- Keeps a pinion and a gear apart on a model tractor's first countershaft, so that each stays in mesh.
- The shaft is 2.99 mm in diameter with one flat. Pinion, sleeve and gear turn with it.
- The facing ends of pinion and gear must stand 37.7 mm apart. The gear's bore is countersunk to 3.6 mm at that end; the pinion's is not.
- A parallel shaft 12.3 mm away carries a pulley with flanges 19.5 mm in diameter, which turn beside the sleeve.
- The only load is light end thrust from the clip that closes the stack.
- The customer slides it on by hand. 2,000 a year.

The pulley decides the outside diameter. Its flange comes within 12.3 − 9.75 = 2.55 mm of this shaft's axis, so a sleeve of 5.1 mm would already rub. At 4 mm it clears by 0.55 mm, or about 0.5 mm when it hangs to one side on the shaft.

The bore is 3.1 mm, loose enough to slide on by hand. That leaves a wall of 0.45 mm, plenty for light end thrust.

With both diameters so close, drawn 304 tube is the natural stock, and there is no 38 mm hole to drill. The length matters most, as it sets where both gears run. The tube is therefore faced to 37.7 mm and lightly chamfered, so that no burr holds the gears apart. The chamfer must stay at 0.1 mm: the end is then flat out to 3.8 mm and bears on a ring just 0.1 mm wide round the gear's countersink. A chamfer of 0.2 mm would leave no flat to bear there.

The part in FreeCAD (millimetres):

```python
"""First sleeve."""

import FreeCAD as App
import Part
from FreeCAD import Vector

BLUE_GEAR_X = 21.3
PINION_X, PINION_W = -19.6, 2.8


def turned(corners):
    """Revolves (radius, z) corners about z."""
    points = [Vector(r, 0, z) for r, z in corners]
    face = Part.Face(Part.makePolygon(points + points[:1]))
    return face.revolve(Vector(0, 0, 0), Vector(0, 0, 1), 360)


def shaft(steps, bore=0, edge=0.2):
    """The (radius, z) corners of a turned piece, from its steps (diameter, from, to); both ends are chamfered."""
    corners = [(d / 2, z) for d, *ends in steps for z in ends]
    (r0, z0), (r1, z1) = corners[0], corners[-1]
    return [(bore / 2, z0), (r0 - edge, z0), (r0, z0 + edge), *corners[1:-1], (r1, z1 - edge), (r1 - edge, z1), (bore / 2, z1)]


PINION_TEETH = (PINION_X, PINION_X + PINION_W)
BLUE_HUB = (7, BLUE_GEAR_X - 0.4, BLUE_GEAR_X)
FIRST_SLEEVE = shaft([(4, PINION_TEETH[1], BLUE_HUB[1])], 3.1, 0.1)

result = turned(FIRST_SLEEVE)
Part.show(result)
```
